Between a robot's last joint and its tool flange we need a hollow body that also houses a small circuit board. Datum: the joint's output face, z = 0, positive toward the tool.

The output has a pilot 32 mm across and 3 high, eight M3 threads on a 44 mm circle (first at 22.5°), and a 3 mm dowel at 0° on that circle, 4.5 high. Round it stands a fixed ring of 78 mm, from z = -5.5 back; its collar, 66 mm across, reaches forward to z = -1.5, and its screw heads, on a 72 mm circle, to z = -2.5. The wrist's shell, 86 mm across, ends at z = -8; cover the gap without touching.

The tool flange is a disc 78 mm across and 10 thick, seated at z = 24, with eight M3 screws on a 70 mm circle (first at 22.5°) and a 3 mm dowel at 180°. The board is 62 mm across, on three M2.5 pillars on a 55.4 mm circle at 60, 180 and 300°. A socket with an M12 x 1 thread and a 14 mm collar points out at 0°, z = 14.5.

Peak torque is 36 N m, bending 12 N m. 100 a year.

Nearly everything here is round and on one axis, so it is turned from 6061-T6 bar, then drilled and anodised. The outside is 86 mm, flush with the wrist, and 41.4 mm long.

A 5 mm floor sits on the output and takes its pilot. Eight M3 at about 2.2 kN and friction of 0.15 grip with 2.6 kN, against 36/0.022 = 1.6 kN. Behind the floor a skirt, 79 mm inside, reaches back to z = -7.4. It clears the fixed ring by 0.5 mm and the wrist's shell by 0.6.

The board's room is 64 mm across, and its pillars screw into the floor. That leaves an 11 mm wall, thick enough for the tool flange's threads, 6.5 mm deep, and for the socket's M12 thread. A flat 15 mm across and 1 mm deep seats the socket's collar on the round outside. At the front a 78 mm recess, 10 deep, centres the tool flange inside a 4 mm rim.

The part in FreeCAD (millimetres):

```python
"""Flange body."""

import math
import FreeCAD as App
import Part
from FreeCAD import Vector

SEAM_GAP = 0.6
ROLL_NOSE = 8


class SIZE_14:
    """One size of cartridge. Z runs from the output face to the rear; sizes that end in _r are radii."""
    flange_r = 39
    pilot_r = 16
    out_r = 22
    out_m = 3


BREAK = 0.4
DOWEL_D = 3
FLANGE_R, FLANGE_END, FLANGE_FLOOR = 43, 34, 5                     # radius; front end and floor's top, from the joint's output face
TOOL_FLANGE_R, TOOL_FLANGE_THICK = 39, 10
TOOL_SOCKET_Z = 14.5
TOOL_SOCKET_SEAT = 42
TOOL_PILLAR_R = 27.7
TOOL_PILLARS_AT = (180, 300, 60)
FLANGE_ROOM_R = 32
RIM_BOLT_R = 35
PITCH = {2.5: 0.45, 3: 0.5, 4: 0.7, 5: 0.8, 6: 1.0, 8: 1.25, 12: 1.0, 16: 1.5}
CLEARANCE = {2.5: 2.9, 3: 3.4, 4: 4.5, 5: 5.5, 6: 6.6, 8: 9}
UP = Vector(0, 0, 1)
TOOL_SEAT = FLANGE_END - TOOL_FLANGE_THICK


def polar(r, angle, z=0.0):
    return Vector(r * math.cos(math.radians(angle)), r * math.sin(math.radians(angle)), z)


def bolt_circle(r, count, z, first=0.0):
    return [polar(r, first + 360 * k / count, z) for k in range(count)]


def at_angles(r, angles, z):
    return [polar(r, angle, z) for angle in angles]


def turned(points):
    """A solid turned about Z from a half section, (r, z); a third number chamfers that corner."""
    corners = []
    for k, p in enumerate(points):
        here = Vector(p[0], 0, p[1])
        if len(p) > 2:
            for step in (-1, 1):
                q = points[(k + step) % len(points)]
                corners.append(here + (Vector(q[0], 0, q[1]) - here).normalize() * p[2])
        else:
            corners.append(here)
    face = Part.Face(Part.makePolygon(corners + corners[:1]))
    return face.revolve(Vector(0, 0, 0), UP, 360)


def blind_hole(d, drill, depth, deep):
    """A blind hole down from the origin: full size to depth, then the drill's size and its point."""
    r, core = d / 2, drill / 2
    return turned([(0, 0), (r, 0), (r, -depth), (core, -depth), (core, -deep),
                   (0, -deep - core * math.tan(math.radians(20)))])


g, skirt, room = SIZE_14, SEAM_GAP - ROLL_NOSE, FLANGE_ROOM_R

body = turned([
    (g.flange_r + 0.5, skirt, BREAK), (FLANGE_R, skirt, BREAK), (FLANGE_R, FLANGE_END, 0.6),
    (TOOL_FLANGE_R, FLANGE_END, BREAK), (TOOL_FLANGE_R, TOOL_SEAT), (room, TOOL_SEAT),
    (room, FLANGE_FLOOR), (g.pilot_r, FLANGE_FLOOR), (g.pilot_r, 0, BREAK), (g.flange_r + 0.5, 0)])

# What a piece that is screwed to a hub needs: screw holes and the dowel's
holes = [Part.makeCylinder(CLEARANCE[g.out_m] / 2, FLANGE_FLOOR, p, UP) for p in bolt_circle(g.out_r, 8, 0, 22.5)]
holes.append(Part.makeCylinder((DOWEL_D + 0.2) / 2, FLANGE_FLOOR, polar(g.out_r, 0), UP))

holes += [Part.makeCylinder(2.5 / 2, FLANGE_FLOOR, p, UP) for p in at_angles(TOOL_PILLAR_R, TOOL_PILLARS_AT, 0)]

socket = Vector(FLANGE_R, 0, TOOL_SOCKET_Z)
holes.append(Part.makeCylinder(15 / 2, FLANGE_R - TOOL_SOCKET_SEAT, socket, Vector(-1, 0, 0)))
holes.append(Part.makeCylinder(12 / 2, FLANGE_R - room + 1, socket, Vector(-1, 0, 0)))

rim_tap = blind_hole(3, 3 - PITCH[3], 6.5, 6.5 + 3 * PITCH[3])
holes += [rim_tap.translated(p) for p in bolt_circle(RIM_BOLT_R, 8, TOOL_SEAT, 22.5)]
rim_dowel = blind_hole(DOWEL_D, DOWEL_D - 0.2, 6, 6 + 1)
holes.append(rim_dowel.translated(polar(RIM_BOLT_R, 180, TOOL_SEAT)))

for hole in holes:
    body = body.cut(hole)

result = body
Part.show(result)
```
